Needed: 500 pistons a year for a gripper's 12 mm air cylinder, working at up to 6.5 bar over a stroke of 2.9 mm. Each carries a 9 × 1.5 mm O-ring, a ring magnet 10 × 7 × 3 mm at its upper end, and a rod with a 3.97 mm pilot 1.5 mm long and an M3 stud reaching 7 mm below its seat; the rod's 8.8 mm collar covers the magnet. At the lower end of travel the piston must stop on the floor of a well in the end cap, 7 mm across and 3.4 mm deep. The rod's guides let the piston stray about 0.1 mm from the axis, and a fitter must hold it from below while a screw is tightened at the rod's far end.

The guides are on the rod, so the piston should never touch the bore. An 11.7 mm skirt leaves 0.15 mm all round against 0.1 mm of stray, and only the O-ring rubs. Its groove is 9.5 mm across at the bottom and 2 mm wide, which squeezes the 1.5 mm cord by 17%.

A boss 6 mm across and 4 mm long reaches into the cap's well and lands on its floor. The skirt then stays 0.6 mm above the cap's rim, and air can get under the whole piston. A slot 1.5 mm wide across the boss takes a screwdriver.

On top, a 6.8 mm hub centres the magnet and stands 0.2 mm above it, so the rod's collar seats on aluminium and not on the brittle magnet. The piece is 7075-T6, turned and hard anodised. Skirt, groove and rod seat are cut in one chucking.

CAD program (build123d, mm):

```python
"""Piston. z = 0 is the stop boss, whose slot holds the piston while the screw at the rod's far end is tightened."""

import math
from build123d import *

M3 = (3, 0.5)
TAP_RUN_OUT = 2  # pitches that a blind hole is drilled past its thread
DRILL_POINT = 140
LEAD = 0.3  # lead-in chamfer
CAP_SEAT_D = 13
BORE_D = 12
RING_GROOVE_DEPTH, RING_GROOVE_W = 1.25, 2  # measured from the wall that the ring seals on
PISTON_PLAY, PISTON_LAND = 0.3, 1.2  # the rod's guides carry all side load, and only the seal touches the bore
BOSS_D, BOSS_L = 6, 4
DRIVER_SLOT_W, DRIVER_SLOT_DEPTH = 1.5, 1
MAGNET_BORE = 7
MAGNET_T = 3
MAGNET_PLAY = 0.2
ROD_PILOT_D = 4
PISTON_SEAT_L, PISTON_THREAD_L = 2.3, 7.8


def tan(degrees):
    return math.tan(math.radians(degrees))


CAP_GROOVE_D, PISTON_GROOVE_D = (wall - 2 * RING_GROOVE_DEPTH for wall in (CAP_SEAT_D, BORE_D))
PISTON_CROWN = BOSS_L + 2 * PISTON_LAND + RING_GROOVE_W
PISTON_H = PISTON_CROWN + MAGNET_T + MAGNET_PLAY
BOTTOM_UP = (Align.CENTER, Align.CENTER, Align.MIN)
TOP_DOWN = (Align.CENTER, Align.CENTER, Align.MAX)


def tap_drill(thread):
    return thread[0] - thread[1]


def drilled_depth(thread, length):
    return length + TAP_RUN_OUT * thread[1]


def drill_point(diameter, depth):
    """The cone at the bottom of a drilled hole, at the current locations."""
    with Locations((0, 0, -depth)):
        Cone(0, diameter / 2, diameter / 2 / tan(DRILL_POINT / 2), align=TOP_DOWN, mode=Mode.SUBTRACT)


def tapped_hole(thread, length):
    """A blind thread at the current locations."""
    Hole(thread[0] / 2, length)
    Hole(tap_drill(thread) / 2, drilled_depth(thread, length))
    drill_point(tap_drill(thread), drilled_depth(thread, length))


def chamfered_hole(diameter, depth, edge=LEAD):
    """A hole with a lead-in at the current locations."""
    CounterSinkHole(diameter / 2, diameter / 2 + edge, depth, counter_sink_angle=90)


def half_section(*points):
    """The half section of a turned piece, through (radius, z) points."""
    with BuildSketch(Plane.XZ) as section:
        with BuildLine():
            Polyline(*points, close=True)
        make_face()
    return section.sketch


def rims(part, radius):
    """The round edges of that radius, lowest first."""
    return part.edges().filter_by(GeomType.CIRCLE).filter_by(lambda edge: math.isclose(edge.radius, radius)).sort_by(Axis.Z)


skirt, hub = (BORE_D - PISTON_PLAY) / 2, (MAGNET_BORE - MAGNET_PLAY) / 2
groove = BOSS_L + PISTON_LAND
with BuildPart() as piston:
    revolve(half_section(
        (0, 0), (BOSS_D / 2, 0), (BOSS_D / 2, BOSS_L), (skirt, BOSS_L), (skirt, groove), (PISTON_GROOVE_D / 2, groove),
        (PISTON_GROOVE_D / 2, groove + RING_GROOVE_W), (skirt, groove + RING_GROOVE_W), (skirt, PISTON_CROWN),
        (hub, PISTON_CROWN), (hub, PISTON_H), (0, PISTON_H)))
    chamfer([rims(piston, skirt)[0], rims(piston, skirt)[-1], rims(piston, hub)[-1], rims(piston, BOSS_D / 2)[0]], LEAD)
    with Locations((0, 0, PISTON_H)):
        chamfered_hole(ROD_PILOT_D, PISTON_SEAT_L)
        tapped_hole(M3, PISTON_THREAD_L)
    Box(BORE_D, DRIVER_SLOT_W, DRIVER_SLOT_DEPTH, align=BOTTOM_UP, mode=Mode.SUBTRACT)

result = piston.part
```
